- Carries a steel plate and a sensor board across the open tail of a motor, and joins the rear shield to the rear cover.
- Datum: the rear shield's end face; positive is rearward.
- Rear shield: bore 136 x 6.5 deep; M3 x 12 screws on a 146 circle at 135, 225 and 315°; a 4 mm dowel at 45°, 7 proud.
- Rear cover: spigot 135.95 x 6, four M4 screws on a 165 circle at 45°. Both seams take a 2 mm O-ring.
- Plate: front face at -1, held by three standoffs with M3 x 6 studs on a 76 circle at 0, 120 and 240°.
- In front of it, wires reach back to about -7. Three screws on a 94 circle at 60, 180 and 300° must stay reachable from behind.
- Thickness between the seats: at most 12.
- Load: under 0.2 kg on the posts, and the rear cover's 0.3 kg on the frame itself, with machine vibration. Yearly need: 3,000.

The piece is a thin square ring with three inward arms. Milled from plate it would be mostly chips; at 3,000 a year it is die cast in A380, and only the seats, posts and holes are machined.

It is 9 mm thick. The cover's register takes 6.5 mm of that and leaves a 2.5 mm ledge. The M3 heads are sunk 3.5 mm, so the cover seats flat over them.

The arms are 11 mm wide and 3 mm thick, and start at -6, clear of the wires. They stand at 0, 120 and 240°, midway between the screws that must be reached, so a driver passes straight by. Each post is tapped right through its 5 mm, and the standoff's stud fills about 4.5 mm of it after the 1.5 mm plate. The dowel hole is 4.2 mm, because the dowel only clocks the frame.

The model, in FreeCAD:

```python
"""Feedback frame."""

import math

import FreeCAD as App
import Part
from FreeCAD import Vector

FRAME_AT = 191
COVER_AT = 200
FRAME_L = COVER_AT - FRAME_AT
BODY, BODY_R, TAIL = 142, 20, 141.4
STOCK = 0.6  # on cast faces that are machined
REGISTER_D, REGISTER_L, REGISTER_LEAD = 136, 6.5, 1
SPIGOT_D, SPIGOT_L, SPIGOT_BORE = REGISTER_D - 0.05, 6, 129
O_RING_D = 133
O_GROOVE_W = 2.8
O_RING_AT = 2.8
POCKET_WALL, POCKET_BOSS_D, POCKET_R = 2.8, 16.6, 1.8
BESIDE_REGISTER = REGISTER_D / 2 + 2.2
DIAGONALS = (45, 135, 225, 315)
DOWEL_SLIP_D = 4.2
DOWEL_CIRCLE, DOWEL_ANGLE = 146, 45  # the rear shield's dowel, which clocks the frame
FLANGE_D = 185
BOLT_CIRCLE = 165
FRAME_SCREW_SINK, FRAME_POCKET_RIB = (6.2, 3.5), 10  # three sunk M3 screws share the dowel's circle
POST_CIRCLE, POST_ANGLES, ARM_W, ARM_T, POST_TOP = 76, (0, 120, 240), 11, 3, 190
COVER_WALL = 2.5
TAP_DRILL = {3: 2.5, 4: 3.3, 5: 4.2, 6: 5}
CLEARANCE = {3: 3.4, 4: 4.5, 5: 5.5, 6: 6.6}
ORIGIN, UP, DOWN = Vector(0, 0, 0), Vector(0, 0, 1), Vector(0, 0, -1)


def polar(radius, angle, z=0):
    return Vector(radius * math.cos(math.radians(angle)), radius * math.sin(math.radians(angle)), z)


def on_circle(diameter, angles, z=0):
    return [polar(diameter / 2, a, z) for a in angles]


def lean(height, angle):
    return height * math.tan(math.radians(angle))


def turned(points):
    """Half a section, as (radius, z), revolved about z."""
    corners = [Vector(r, 0, z) for r, z in points]
    return Part.Face(Part.makePolygon(corners + corners[:1])).revolve(ORIGIN, UP, 360)


def outside_of(line, radius):
    """What the lathe takes off outside a line of (radius, z)."""
    return turned([*line, *((radius, z) for r, z in (line[-1], line[0]) if r != radius)])


def inside_of(line):
    return outside_of(line, 0)


def core_draft(depth):
    """Degrees of draft on a core of that depth in aluminium."""
    return 10 / math.sqrt(depth)


def rounded_wire(corners, inset, z, inner=None):
    """A wire through rounded corners, each (centre, radius, inward normal before, inward normal after).

    A hollow corner has a negative radius. With inner, an arc of that radius about z closes the wire.
    """
    lift = Vector(0, 0, z)
    arcs = []
    for centre, radius, before, after in corners:
        middle = (before + after).normalize()
        arcs.append([centre - n * (radius - inset) + lift for n in (before, middle, after)])
    edges = []
    for i, arc in enumerate(arcs):
        start, end = arc[2], arcs[(i + 1) % len(arcs)][0]
        edges.append(Part.Arc(*arc).toShape())
        if inner is not None and i == len(arcs) - 1:
            way = Vector(start.x + end.x, start.y + end.y, 0).normalize()
            edges.append(Part.Arc(start, way * (inner + inset) + lift, end).toShape())
        else:
            edges.append(Part.LineSegment(start, end).toShape())
    return Part.Wire(edges)


def drafted(section, start, end, angle):
    """A solid from z start to z end, drawn in by the draft; section(inset, z) gives its wires."""
    inset = lean(abs(end - start), angle)
    return Part.makeLoft([section(0, start), section(inset, end)], True, True)


def pocket_pair(mouth, floor, inner, wall, rib_width, radius):
    """Two cored pockets outside the radius inner, one on each side of a rib and a boss that lie along x."""
    corner, boss, rib = (BODY / 2 - wall) * math.sqrt(2), POCKET_BOSS_D / 2, rib_width / 2
    neck = BOLT_CIRCLE / 2 - boss + 1
    along = Vector(0, 1, 0)
    slope = Vector(rib - boss, 3, 0).normalize()
    side = Vector(-1, -1, 0).normalize()

    def between(x, y, r, before, after):
        centre = Vector(x, y, 0) + (before + after) * (r / (1 + before.dot(after)))
        return centre, r, before, after

    # the two corners on the circle
    ring = inner + radius
    first = Vector(math.sqrt(ring**2 - (rib + radius) ** 2), rib + radius, 0)
    last = polar(ring, 45 - math.degrees(math.acos((BODY / 2 - wall - radius) / ring)))
    corners = [
        (first, radius, first * (1 / ring), along),
        between(neck, rib, radius, along, slope),
        between(neck + 3, boss, -radius, slope, along),
        between(corner - boss, boss, radius, along, side),
        (last, radius, side, last * (1 / ring)),
    ]
    pocket = drafted(
        lambda inset, z: rounded_wire(corners, inset, z, inner), mouth, floor, core_draft(abs(floor - mouth))
    )
    return [pocket, pocket.mirror(ORIGIN, Vector(0, 1, 0))]


def corner_pockets(mouth, floor, inner, rib_width, wall=POCKET_WALL, radius=POCKET_R):
    """A pair on each diagonal."""
    pair = pocket_pair(mouth, floor, inner, wall, rib_width, radius)
    return [pocket.rotated(ORIGIN, UP, a) for a in DIAGONALS for pocket in pair]


def cored_leads(places, mouth, floor, diameter):
    """Tapered pins, which leave less for the drill and keep the metal round them thin."""
    depth = mouth - floor
    tip = diameter / 2 - lean(depth, core_draft(depth))
    return [Part.makeCone(diameter / 2, tip, depth, Vector(p.x, p.y, mouth), DOWN) for p in places]


FACE_TO = FLANGE_D / 2 + 2
DOWEL_AT = polar(DOWEL_CIRCLE / 2, DOWEL_ANGLE)


def spigot_line(seat, way):
    """From the spigot's tip to the rim of its seat; it points along z by way."""
    return [
        (SPIGOT_D / 2 - 0.8, seat + way * (SPIGOT_L + STOCK)),
        (SPIGOT_D / 2, seat + way * (SPIGOT_L - 0.8)),
        (SPIGOT_D / 2, seat),
        (FACE_TO, seat),
    ]


def groove_line(seat, way):
    a, b = (seat + way * (O_RING_AT + k * O_GROOVE_W / 2) for k in (-1, 1))
    return [(O_RING_D / 2, a), (O_RING_D / 2, b)]


def register_line(mouth, way):
    """From the lead-in to the floor of a register that goes in along z by way."""
    r = REGISTER_D / 2
    return [(r + lean(REGISTER_LEAD, 30), mouth), (r, mouth + way * REGISTER_LEAD), (r, mouth + way * REGISTER_L)]


def cast_spigot(seat, way):
    """The spigot as cast, from its root to its tip."""
    r = SPIGOT_D / 2 + STOCK
    return [(r + 0.25, seat + way * STOCK), (r, seat + way * SPIGOT_L)]


FRAME_SCREWS = on_circle(DOWEL_CIRCLE, [a for a in DIAGONALS if a != DOWEL_ANGLE])
POST_FACE = POST_TOP - FRAME_AT


def body_section(inset, z):
    radius = BODY_R - 0.3
    middle = (TAIL / 2 - radius) * math.sqrt(2)
    corners = [(polar(middle, a), radius, polar(-1, a - 45), polar(-1, a + 45)) for a in DIAGONALS]
    return rounded_wire(corners, inset, z)


def arm_section(reach, inset, z):
    """An arm along x, round about its post."""
    x, end, half = POST_CIRCLE / 2, POST_CIRCLE / 2 + reach - inset, ARM_W / 2 - inset
    a, b, c, d = Vector(x, half, z), Vector(x, -half, z), Vector(end, -half, z), Vector(end, half, z)
    return Part.Wire([
        Part.Arc(a, Vector(x - half, 0, z), b).toShape(),
        Part.LineSegment(b, c).toShape(),
        Part.LineSegment(c, d).toShape(),
        Part.LineSegment(d, a).toShape(),
    ])


def feedback_frame_casting():
    front, back, room = -STOCK, FRAME_L + STOCK, REGISTER_D / 2 - STOCK
    ledge, inner = FRAME_L - REGISTER_L + STOCK, SPIGOT_BORE / 2 - 0.6
    casting = drafted(body_section, front, back, 1.6)
    casting = casting.fuse(turned([*cast_spigot(0, -1), (0, -SPIGOT_L), (0, front)]))
    casting = casting.cut(inside_of([(inner, -SPIGOT_L), (inner + 0.6, ledge), (room - 0.45, ledge), (room, back)]))
    # three arms with a post each, for the shield plate and the board
    reach = inner + 2 - POST_CIRCLE / 2
    arm = drafted(lambda inset, z: arm_section(reach, inset, z), -SPIGOT_L, ARM_T - SPIGOT_L, 6)
    casting = casting.fuse([arm.rotated(ORIGIN, UP, a) for a in POST_ANGLES])
    post_l = POST_FACE + STOCK + SPIGOT_L - ARM_T
    posts = [Part.makeCone(4.2, 3.9, post_l, p) for p in on_circle(POST_CIRCLE, POST_ANGLES, ARM_T - SPIGOT_L)]
    casting = casting.fuse(posts).removeSplitter()
    casting = casting.cut(corner_pockets(back, COVER_WALL, BESIDE_REGISTER, FRAME_POCKET_RIB))
    return casting.cut([
        *cored_leads(FRAME_SCREWS, back, FRAME_L - FRAME_SCREW_SINK[1] + STOCK, FRAME_SCREW_SINK[0] - 0.7),
        *cored_leads([DOWEL_AT], back, 1, DOWEL_SLIP_D - 0.7),
        *cored_leads(on_circle(BOLT_CIRCLE, DIAGONALS), back, 1.5, TAP_DRILL[4] - 0.4),
    ])


frame = feedback_frame_casting()
frame = frame.cut(outside_of(spigot_line(0, -1), FACE_TO))
frame = frame.cut(outside_of(groove_line(0, -1), FACE_TO))
frame = frame.cut(Part.makeCylinder(FACE_TO, 1, Vector(0, 0, FRAME_L)))
frame = frame.cut(inside_of(register_line(FRAME_L, -1)))
post_faces = on_circle(POST_CIRCLE, POST_ANGLES, POST_FACE)
frame = frame.cut([Part.makeCylinder(ARM_W / 2, 1, p) for p in post_faces])
frame = frame.cut([Part.makeCylinder(3 / 2, SPIGOT_L, p, DOWN) for p in post_faces])
# its own sunk screws and dowel, and the threads for the cover's screws
sink_d, sink_l = FRAME_SCREW_SINK
frame = frame.cut([Part.makeCylinder(CLEARANCE[3] / 2, FRAME_L, p) for p in FRAME_SCREWS])
frame = frame.cut([Part.makeCylinder(sink_d / 2, sink_l, p + Vector(0, 0, FRAME_L - sink_l)) for p in FRAME_SCREWS])
frame = frame.cut(Part.makeCylinder(DOWEL_SLIP_D / 2, FRAME_L, DOWEL_AT))
frame = frame.cut([Part.makeCylinder(4 / 2, FRAME_L, p) for p in on_circle(BOLT_CIRCLE, DIAGONALS)])

result = frame.removeSplitter()
Part.show(result)
```
